- Leads three cables and an air hose from a drag chain up to a lifting platform, through a fixed cover.
- Datum: the platform's top face at its lowest position, z up.
- Platform side: an upright bracket leg in front of the duct, with two M5 holes 42 mm apart at z = 14.
- Cover: 2 mm sheet with its top at z = −30 and an opening of 38 x 68 mm, its middle 15 mm behind the leg. The platform rises 600 mm, and 25 more to its stop; the opening must never be left empty.
- Chain: its moving end has a 3 mm tab behind the duct, with two M5 holes 42 mm apart, 13 mm above its end link and 10 mm below the tab's top, and stays under the cover.
- Lines: 6, 6, 4 and 6 mm, side by side at 8 mm pitch.
- Load: chain and lines, some 20 N. Speed 200 mm/s.
- 200 needed each year.

Stock rectangular tube, 30 x 60 x 2 mm, is already a closed duct with smooth outsides, so it is only sawn and drilled. It runs through the opening with 4 mm to spare all round, and its 26 x 56 mm inside takes the row of lines, 30 mm wide.

The 4 mm hold only while the tube hangs plumb. With the platform on its upper stop the cover is 655 mm below the platform's top, and half a degree, which is usual for a bent leg, moves the tube 5.7 mm there: it would rub on the cover. So when it is fitted, 0.1 mm shims go between leg and duct, above or below the screws, until the tube runs clear over the whole travel.

Length follows from the travel. The tube reaches from z = 24, above the bracket's screws, down to z = −705: 729 mm in all. With the platform on its upper stop the lower end is at −80, still 48 mm under the cover, so the tube always fills the opening.

A 2 mm wall is too thin for M5 threads, and nobody can reach inside with a nut. Each end therefore has two holes for blind rivet nuts, in the front wall at the top and the rear wall at the bottom. They are countersunk, so that bracket and chain tab lie flat.

The model, in build123d:

```python
"""Cable duct."""

import functools
from build123d import *

RIVET_NUT = {5: (7, 10, 13.5, 7), 6: (9, 12, 15.5, 8)}
MOUNT_Z = 1205
DUCT = (30, 60, 2)
DUCT_Z = 500
DUCT_LEG = (24, 14)
CHAIN_SCREWS = (21, 12)
HIGH = (Align.CENTER, Align.CENTER, Align.MAX)
X = Vector(1, 0, 0)
Y = Vector(0, 1, 0)


def frame(origin, x, z):
    return Plane(origin=origin, x_dir=x, z_dir=z).location


def drill(places, d, depth):
    """Holes from each place down its own z."""
    with Locations(*places):
        Cylinder(d / 2, depth, align=HIGH, mode=Mode.SUBTRACT)


def seat_rivet_nuts(places, screw, wall):
    hole, head, *_ = RIVET_NUT[screw]
    drill(places, hole, wall)
    with Locations(*places):
        Cone(hole / 2, head / 2, (head - hole) / 2, align=HIGH, mode=Mode.SUBTRACT)


def box_tube(section, length):
    """Hollow section along z from 0."""
    width, height, wall = section
    with BuildSketch() as sketch:
        RectangleRounded(width, height, 1.5 * wall)
        RectangleRounded(width - 2 * wall, height - 2 * wall, 0.5 * wall, mode=Mode.SUBTRACT)
    extrude(sketch.sketch, length)


SIDES = (-1, 1)
DUCT_L = MOUNT_Z + DUCT_LEG[0] - DUCT_Z


def chain_spots(x, z, way=-X):
    """Two screws that come from the rear, or from the front."""
    return [frame((x, s * CHAIN_SCREWS[0], z), Y, way) for s in SIDES]


@functools.cache
def make_cable_duct():
    """It carries the cables through the top cover. Its lower end is z = 0 here, which is z = -705 in the brief; +x is the front.
    MOUNT_Z and DUCT_Z are the heights of the platform's top and of the tube's lower end over the floor."""
    with BuildPart() as tube:
        box_tube(DUCT, DUCT_L)
        seat_rivet_nuts(chain_spots(-DUCT[0] / 2, CHAIN_SCREWS[1]) + chain_spots(DUCT[0] / 2, DUCT_L - DUCT_LEG[0] + DUCT_LEG[1], X), 5, DUCT[2])
    return tube.part


result = make_cable_duct()
```
